A 100 ml glass bottle of mountant in xylene stands on the deck of a laboratory machine. If it breaks, nothing may run into the works: the holder must keep all 100 ml, with the broken glass in it.

The bottle is 56 mm across and 100 high, with 2.5 mm walls, a 4 mm base and 58 ml of glass in all. It is lifted out upwards for changing, and its shoulder begins 58 above its base.

The holder stands on an 8 mm deck and is fixed by one M5 × 20 countersunk screw from below, on the bottle's axis. Take that point on the deck's upper face as the datum. The deck ends 15 mm to the left of it, and hands and baskets move past that edge, up to 15 mm above the deck. To the right, a wall stands 44 mm away. A sensor on that wall comes to within 32.5 mm of the bottle's axis, between 75.5 and 84.5 mm above the deck.

200 a year.

The bottle is round and the leak must stay in, so this is a cup without seams, turned from acetal bar. Acetal stands xylene.

A 58 mm bore leaves the bottle 1 mm all round. When the bottle breaks, neck and shoulder may fall in too, so the cup must have room for all 58 ml of glass beside the 100 ml of mountant. A cup 52 mm deep, with its rim below the bottle's shoulder, would hold π/4 × 58² × 52 = 137 ml. Only 137 − 58 = 79 ml would remain for the mountant: a shortfall of 21 ml. The cup is therefore 62 mm deep and holds π/4 × 58² × 62 = 164 ml, of which 164 − 58 = 106 ml remain. The rim stands 4 mm above the shoulder's start, which leaves 38 mm of bottle to lift it by. It also comes up beside the sensor, which 3 mm walls would clear by only 0.5 mm. With 2 mm walls the cup is 62 across and clears it by 1.5 mm.

Standing on the deck itself, the cup would overhang the deck's edge by 16 mm, just where hands pass. It therefore stands on a stem, 26 across and 18 high. The stem ends 2 mm inside the edge, and the cup's underside clears the 15 mm.

The M5 hole enters the stem from below and is 16 deep. The screw uses 12 of that, and 6 mm of solid acetal stays under the liquid. A 1 mm chamfer at the rim helps the bottle in.

CAD program (CadQuery, mm):

```python
"""Bottle holder."""

import cadquery as cq

BOTTLE_D = 56
BUND_STEM = (26, 18)
BUND_DEPTH = 62  # room for all the mountant and all the bottle's glass
HOLDER_FLOOR = 4


def turned(profile):
    """A profile of (diameter, z) corners, revolved about z."""
    outline = [(d / 2, z) for d, z in profile]
    return cq.Workplane("XZ").polyline(outline).close().revolve(360, (0, 0, 0), (0, 1, 0))


def make_bottle_holder():
    """A tight cup on a stem, screwed on from under the deck."""
    (stem, foot), bore = BUND_STEM, BOTTLE_D + 2
    floor, rim = foot + HOLDER_FLOOR, foot + HOLDER_FLOOR + BUND_DEPTH
    holder = turned([(0, 0), (stem, 0), (stem, foot), (bore + 4, foot), (bore + 4, rim), (bore + 2, rim), (bore, rim - 1), (bore, floor), (0, floor)])  # thin walls clear the sensor
    return holder.cut(cq.Workplane("XY").circle(5 / 2).extrude(foot - 2))


result = make_bottle_holder()
```
